The hook that locks a drone's folding arm needs a pivot that can also reset the lock's pull, at assembly and as parts wear. Taking the pivot's bore axis and the middle of the hook's slot as datum, the slot is 10.6 mm wide and its cheeks end 12 mm either side, bored 10 mm above and 8 mm below; the hook is 10 mm thick with a 9 mm eye, swings 18° unloaded, and an M4 set screw points at the axis 8.65 mm below the middle. The pivot must shift the hook up to 0.4 mm either way along its 2.5 kN pull, be turned with a screwdriver from the 10 mm bore's end, stay within the cheeks and resist farm chemicals; yearly need, 8,000. Two of a drone's four hinges are fitted the other way up, so there this end faces down.

An eccentric does both jobs in one piece. Its middle is offset 0.4 mm, square to the pull at the nominal setting, so a quarter turn either way gives the whole range.

The three diameters rise in order: a 7.96 mm foot, an 8.96 mm eccentric and a 9.96 mm head. The eccentric reaches 0.4 + 4.48 = 4.88 mm from the axis, so it passes the 10 mm bore, and the foot goes through the hook's eye. The eccentric then rests on the lower cheek, and both ends lie flush. On the two arms where the head faces down, only the set screw keeps the pivot from dropping out while the lock is open, so the pivot is held up until that screw is tight.

The load on the eye is only 2,500 / (9 x 10) = 28 MPa and the hook swings unloaded, so 303 stainless serves without hardening and machines easily. It is turned, then its eccentric and a 1.5 mm screwdriver slot are milled. At the nominal setting the pull tries to turn it with 2,500 x 0.4 mm = 1.0 N m, which friction and the set screw on the foot resist.

The model, in CadQuery:

```python
"""Latch adjuster. The hook's pivot. Turned by its slot, it sets the clamp's force and takes up wear; a set screw holds it."""

import cadquery as cq

PIN_PLAY = 0.04
LATCH_SLOT = 10.6
LATCH_HALF = 12
ADJUSTER = (8, 9, 10)
ADJUSTER_THROW = 0.4
ADJUSTER_SLOT = 1.5

foot, eccentric, head = (d - PIN_PLAY for d in ADJUSTER)
end = LATCH_HALF - LATCH_SLOT / 2

pin = (
    cq.Workplane("XY", origin=(0, 0, -LATCH_HALF))
    .circle(foot / 2)
    .extrude(end)
    .faces("<Z")
    .edges()
    .chamfer(0.5)
    .faces(">Z")
    .workplane(origin=(0, ADJUSTER_THROW, 0))
    .circle(eccentric / 2)
    .extrude(LATCH_SLOT)
    .faces(">Z")
    .workplane(origin=(0, 0, 0))
    .circle(head / 2)
    .extrude(end)
    .faces(">Z")
    .workplane(origin=(0, 0, 0))
    .rect(ADJUSTER_SLOT, 2 * head)
    .cutBlind(-ADJUSTER_SLOT)
)

result = pin
```
